Condensate from a steamer falls through the rear of the machine, and we need the main sheet of the pan that catches it: bottom, front, back and something to pull. Separate side pieces get welded in.

Datum: machine's front, y back; floor's underside z = 0; pan's centre line x = 0. Water drops at up to y = 394 and x = ±115. The counter is at z = -51. The side pieces stand with outer faces at x = ±120 and their top at z = -9. Two runners, 262 mm apart between their webs, carry the pan; their front ends at y = 61 offer a stop from x = 126 to 131 at z = -10.

It should hold at least 1.4 litres, and the cook draws it out full, about 26 N, from the front. Hot water, daily washing. 1,500 a year.

Water falls at up to y = 394, so the pan runs back to y = 402; it starts at y = 60. It is 240 mm wide and its bottom lies at z = -30, which leaves 21 mm over the counter. Filled to the sides' top at z = -9, it holds 238 × 340 × 20 mm = 1.6 L.

Bottom, ends and pull are one strip of 1 mm 304, laser cut and folded. The bends are all parallel, so no corner has to be drawn, and the open sides take the welded pieces.

The front wall rises above the sides to just under the floor, then turns forward 35 mm and down to z = -20. Fingers hook behind that lip. Its lower corners are rounded to 5 mm for the hand.

From z = -15 upward the front is 260 mm wide, wider than the pan. Its ends strike the runners at y = 61, so the pan always stops in the same place.

CAD program (FreeCAD, mm):

```python
"""Drip pan."""

import FreeCAD as App
import Part
from FreeCAD import Vector

T = 1
LAP = 15
PAN_HALF = 120
PAN_Y = (60, 402)
PAN_DEPTH = 30
PAN_EDGE = 10
RUNNER_DROP = 11
PULL = (35, 20)

X = Vector(1, 0, 0)
Y = Vector(0, 1, 0)


def extrude_profile(points, half):
    """Extrude a closed (y, z) profile from x = -half to x = half."""
    corners = [Vector(-half, y, z) for y, z in points]
    wire = Part.makePolygon(corners + corners[:1])
    return Part.Face(wire).extrude(X * (2 * half))


def edges_at(shape, direction, z):
    """Straight edges parallel to direction at height z."""
    return [
        e for e in shape.Edges
        if all(abs(v.Z - z) < 1e-5 for v in e.Vertexes)
        and e.tangentAt(e.FirstParameter).cross(direction).Length < 1e-5
    ]


y0, y1 = PAN_Y
back_top = 2 * T - RUNNER_DROP
pan = extrude_profile([
    (y0, -LAP), (y0, -PAN_DEPTH), (y1, -PAN_DEPTH), (y1, back_top),
    (y1 - T, back_top), (y1 - T, T - PAN_DEPTH), (y0 + T, T - PAN_DEPTH), (y0 + T, -LAP),
], PAN_HALF)
pan = pan.makeFillet(T, edges_at(pan, X, T - PAN_DEPTH))  # inside of the bends
pan = pan.makeFillet(2 * T, edges_at(pan, X, -PAN_DEPTH))  # outside of the bends

# pull; its ends meet the runners
pull_y = y0 - PULL[0]
pull_top = -2 * T
pull = extrude_profile([
    (y0 + T, -LAP), (y0 + T, pull_top), (pull_y, pull_top), (pull_y, -PULL[1]),
    (pull_y + T, -PULL[1]), (pull_y + T, pull_top - T), (y0, pull_top - T), (y0, -LAP),
], PAN_HALF + PAN_EDGE)
pull = pull.makeFillet(T, edges_at(pull, X, pull_top - T))
pull = pull.makeFillet(2 * T, edges_at(pull, X, pull_top))
pull = pull.makeFillet(5, edges_at(pull, Y, -PULL[1]))

result = pan.fuse(pull).removeSplitter()
Part.show(result)
```
